In a child's walking exoskeleton, each knee and ankle is turned by a flat gear drive. This part passes the gear's torque to the leg and runs in the output bearing. Depths are measured along the axis from the face where the gear's cup sits.

- Gear cup: 16 mm bore, 32 mm boss, nine M4 screws on a 24 mm circle.
- Bearing: 50.8 mm bore, 6.35 mm wide, inner ring 55.2 mm outside. It starts at 1.7 mm. A loose ring, pressed by the leg's arm, clamps it from the far side.
- Leg's arm: face at 11 mm, 18 mm pilot bore, six M4 screws on a 41 mm circle, and a 4 mm dowel on that circle midway between two screws.
- Encoder magnet, 6 × 3 mm, on the axis with its outer face at 14.3 mm.
- Torque: 30 N m walking, 76 N m in a stumble.
- Cup and bearing must run true to 0.02 mm.
- Every gram swings with the leg. Twenty a year.

Cup and bearing must share one axis, so the 16 mm pilot, the 50.8 mm seat and the 17.98 mm spigot for the arm are turned in one chucking. The holes follow on the mill.

A 54.5 mm shoulder bears on the bearing's inner ring alone. The seat is 9.31 mm long. All fifteen M4 threads run through the 11 mm body.

The dowel sits 5 mm deep. If it took the whole 76 N m, it would carry 76 / 0.0205 = 3.7 kN and press on its hole with 3,700 / (4 × 5) = 185 MPa. 7075 stands that, at a third of steel's weight.

Six 7 mm pockets, milled flat from the cup's side, save more. One lies on the axis. The other five lie just outside the cup's boss, between the arm's screws, and stop 2 mm short of the arm's face. A drill's point is 2.1 mm long and would break through that floor. The magnet is glued into a 6.1 mm pocket in the spigot.

The model, in build123d:

```python
"""Output hub. Its axis is z; the face where the gear's cup sits lies at z = -22, and depths from it run toward -z."""

import math
from build123d import *

def polar(radius, angles):
    return [(radius * math.cos(math.radians(a)), radius * math.sin(math.radians(a))) for a in angles]


LEAD_IN = 0.4
REAM_ROOM = 0.6  # a blind reamed hole is drilled so much deeper
CUP_FACE = -22
CUP_BOSS_T = 2
CUP_BORE = 16
CUP_SCREWS = polar(12, range(0, 360, 40))
SHIM_T = 0.3
BEARING_NIP = 0.04
RETAINER_T = 2.5
ARM_GAP = 0.5
STOP_DEPTH = 8.5
HUB_SHOULDER_D, HUB_SPIGOT_D = 54.5, 18
HUB_SCREWS, HUB_DOWEL = polar(20.5, range(30, 360, 60)), (-20.5, 0)
HUB_POCKETS, HUB_POCKET_D, HUB_FLOOR = [(0, 0), *polar(19.5, range(-120, 121, 60))], 7, 2  # they save weight
DOWEL_D = 4
DOWEL_SEAT = 3.98
DOWEL_DEPTH = 5
MAGNET_T = 3
MAGNET_POCKET = 6.1
MAGNET_LIFT = 3.5
COVER_RECESS = 1.3


class Stage:
    """The output side of a drive, as it follows from its bearing (bore, outside, width), the housing's bottom and the arm."""

    def __init__(self, bearing, bottom, arm_t, seat_step):
        self.bore, self.outside, self.width = bearing
        self.bottom, self.arm_t, self.stop_t = bottom, arm_t, arm_t + 2 * ARM_GAP
        self.bearing_low = bottom - BEARING_NIP
        self.bearing_top = self.bearing_low + self.width
        self.seat_top = self.bearing_top + SHIM_T
        self.retainer_face = bottom - RETAINER_T
        self.hub_face = self.retainer_face - ARM_GAP
        self.bar_seat = self.hub_face + seat_step
        self.cover_top = self.retainer_face - self.stop_t
        self.hub_end = self.cover_top - COVER_RECESS + MAGNET_LIFT
        self.dowel_length = STOP_DEPTH + RETAINER_T + self.stop_t - 1


LEG_STAGE = Stage((50.8, 63.5, 6.35), bottom=-30, arm_t=5, seat_step=1)  # four-point contact


def output_hub_section(stage):
    spigot = HUB_SPIGOT_D / 2 - 0.01
    return [(0, CUP_FACE + CUP_BOSS_T), (CUP_BORE / 2, CUP_FACE + CUP_BOSS_T, LEAD_IN), (CUP_BORE / 2, CUP_FACE), (HUB_SHOULDER_D / 2, CUP_FACE, 0.3), (HUB_SHOULDER_D / 2, stage.bearing_top),
            (stage.bore / 2, stage.bearing_top), (stage.bore / 2, stage.hub_face, LEAD_IN), (spigot, stage.hub_face), (spigot, stage.hub_end, LEAD_IN), (0, stage.hub_end)]


def chamfered(section):
    """The corners of a half section, with each chamfer worked out."""
    corners = []
    for before, (r, z, *cut), after in zip([section[-1], *section], section, [*section[1:], section[0]]):
        for other in (before, after) if cut else ():
            share = cut[0] / math.dist((r, z), other[:2])
            corners.append((r + (other[0] - r) * share, z + (other[1] - z) * share))
        corners += [] if cut else [(r, z)]
    return corners


def half_section(section):
    with BuildSketch(Plane.XZ) as half:
        with BuildLine():
            Polyline(*chamfered(section), close=True)
        make_face()
    return half.sketch


def circles(places, diameter, z=0.0):
    with BuildSketch(Plane.XY.offset(z)) as spots:
        with Locations(*places):
            Circle(diameter / 2)
    return spots.sketch


stage = LEG_STAGE

face, floor = stage.hub_face, stage.hub_face + HUB_FLOOR
with BuildPart() as hub:
    revolve(half_section(output_hub_section(stage)), Axis.Z)
    extrude(circles(CUP_SCREWS + HUB_SCREWS, 4, face), amount=CUP_FACE - face, mode=Mode.SUBTRACT)
    extrude(circles([HUB_DOWEL], DOWEL_SEAT, face), amount=DOWEL_DEPTH, mode=Mode.SUBTRACT)
    extrude(circles([HUB_DOWEL], DOWEL_D - 0.2, face), amount=DOWEL_DEPTH + REAM_ROOM, mode=Mode.SUBTRACT)
    extrude(circles(HUB_POCKETS, HUB_POCKET_D, floor), amount=CUP_FACE + CUP_BOSS_T - floor, mode=Mode.SUBTRACT)
    extrude(circles([(0, 0)], MAGNET_POCKET, stage.hub_end), amount=MAGNET_T, mode=Mode.SUBTRACT)

result = hub.part
```
